Each jaw of a work gripper ends in a hinged tip that stays parallel as the jaw swings. This part is the hinge's bearing.

- Jaw: 8 mm thick aluminium with a 7 mm hole. The bearing is fixed in it.
- Hinge pin: 4 mm, hardened and ground, fixed in the tip.
- Tip: a fork with 13.8 mm between its cheeks, centred on the jaw. The bearing also has to keep the jaw in the middle.
- Motion: 50° back and forth, slowly, about 500 times a day.
- Load: up to 1.4 kN across the pin, from grip and parallel links together.
- Workshop dust; greased at assembly only.
- 200 a year.

Slow swinging under high load with little grease suits phosphor bronze on a hardened pin. The bush is turned and reamed in one chucking, so bore and outside are concentric.

It is 13.6 mm long, which nearly fills the fork and leaves 0.1 mm at each cheek. That keeps the jaw centred without washers, and it uses the whole width as bearing: 1,400 / (4 x 13.6) = 26 MPa. A bush only as long as the jaw is thick would see 44 MPa.

The outside is 7.03 mm, a press fit in the 7 mm hole. At one side a 9 mm collar, 2.8 mm long, stops against the jaw and sets the bush central. The other side stays at 7.03 mm so that it can pass through the hole, and has a 0.4 mm lead-in. The bore is 4.05 mm for a running fit.

The model, in CadQuery:

```python
"""Tip bush. Pressed into the core up to its collar, it fills the width of the tip's clevis."""

import cadquery as cq

LEAD = 0.4  # lead-in chamfer
PLAY = 0.05  # running fit
CORE_T = 8
TIP_BUSH = 7
TIP_COLLAR = 9
CLEVIS_W = 13.8
TIP_PIN = 4

d, end = TIP_BUSH + 0.03, CLEVIS_W / 2 - 0.1
bush = (
    cq.Workplane("XY", origin=(0, 0, -end))
    .circle(d / 2)
    .extrude(end + CORE_T / 2)
    .faces("<Z")
    .edges()
    .chamfer(LEAD)
    .faces(">Z")
    .workplane()
    .circle(TIP_COLLAR / 2)
    .extrude(end - CORE_T / 2)
    .faces(">Z")
    .workplane()
    .hole(TIP_PIN + PLAY)
)

result = bush
```
